Job: carry the shoulder bar of a robot's figure on top of its mast, behind the mast's axis. Datum: mast axis, x rearward.
- Mast: aluminium tube, 40 x 40 mm, ending under this part.
- Shoulder bar: 30 mm square, lying across at x = 56. Four M5 x 45 screws come down through it at y = ±22 and ±38.
- None to six 1 mm shims lie under the bar, held by two M5 screws of their own at x = 32, y = ±22.
- A screw head, 10 mm across, hangs below the bar at x = 60, y = 0.
- Two 4 mm leads rise past the part at x = -17, y = 44 and x = 7, y = -60.
- Load: 60 N of weight at the bar, and a 60 N push from a guest up to the crown of the figure's head, 343 mm above the top face.
- 300 a year, indoors.

Everything bolts down from above, and nuts under the plate would be hard to reach inside the figure. The plate must therefore carry the threads itself. With six shims, 45 - 30 - 6 = 9 mm of screw is left, so 8 mm plate is engaged right through.

It is laser-cut from aluminium 5052, which welds to the mast. The six M5 holes are drilled and tapped in a jig afterwards, so they stay true to the mast.

The outline widens from 50 mm at the front to 96 mm under the bar. At full width all along it would foul the lead at y = 44. It overhangs the tube by 2 mm in front and at least 5 mm at the sides, which gives the weld a ledge.

At the tube's rear face the plate is about 82 mm wide. Bending there is (60 x 36 + 60 x 351) / (82 x 8² / 6) = 27 MPa. If only the tube's own 40 mm of width took it, it would be 54 MPa, still under the 65 MPa or so at which 5052 yields where the weld has annealed it. A 12 mm hole clears the hanging screw head; another lies over the mast.

The part in build123d (millimetres):

```python
"""Mast cap. The mast's axis stands at x = -91, y = 0, and the plate's underside lies at z = 1249; x points rearward."""

from build123d import *

SIDES = (-1, 1)                                           # left, right
FLOOR_Z = 50
MAST = 40
MAST_X = -91
MAST_PLATE_T = 8
SHIM_T, SHIMS, SHIM_LAP = 1, 3, 18                        # none to six on the mast's cap set the torso's height
SPINE_X = -35
NECK_X = -31
SHOULDER_Z = 1275
BAR = (30, 30)
BAR_SCREW_Y = (22, 38)


def grid(xs, ys):
    return [(x, y) for x in xs for y in ys]


BAR_AT = [(SPINE_X, s * y) for s in SIDES for y in BAR_SCREW_Y]
SHIM_AT = grid([SPINE_X - (BAR[0] + SHIM_LAP) / 2], (-BAR_SCREW_Y[0], BAR_SCREW_Y[0]))
BAR_Z = SHOULDER_Z - BAR[1] / 2
MAST_TOP = BAR_Z - SHIMS * SHIM_T


def discs(d, places):
    with BuildSketch() as sketch:
        with Locations(*places):
            Circle(d / 2)
    return sketch.sketch


def level(z):
    return Plane.XY.offset(z)


MAST_Z = FLOOR_Z + MAST_PLATE_T, MAST_TOP - MAST_PLATE_T

x0, x1, y0, y1 = MAST_X - MAST / 2 - 2, SPINE_X + BAR[0] / 2 + 3, MAST / 2 + 5, BAR_SCREW_Y[1] + 10
with BuildPart() as part:
    with BuildSketch(level(MAST_Z[1])) as sketch:
        Polygon((x0, -y0), (x1 - BAR[0] - 6, -y1), (x1, -y1), (x1, y1), (x1 - BAR[0] - 6, y1), (x0, y0), align=None)
        fillet(sketch.vertices(), 4)
        add([discs(5, BAR_AT + SHIM_AT), discs(12, [(NECK_X, 0), (MAST_X, 0)])], mode=Mode.SUBTRACT)
    extrude(amount=MAST_PLATE_T)

result = part.part
```
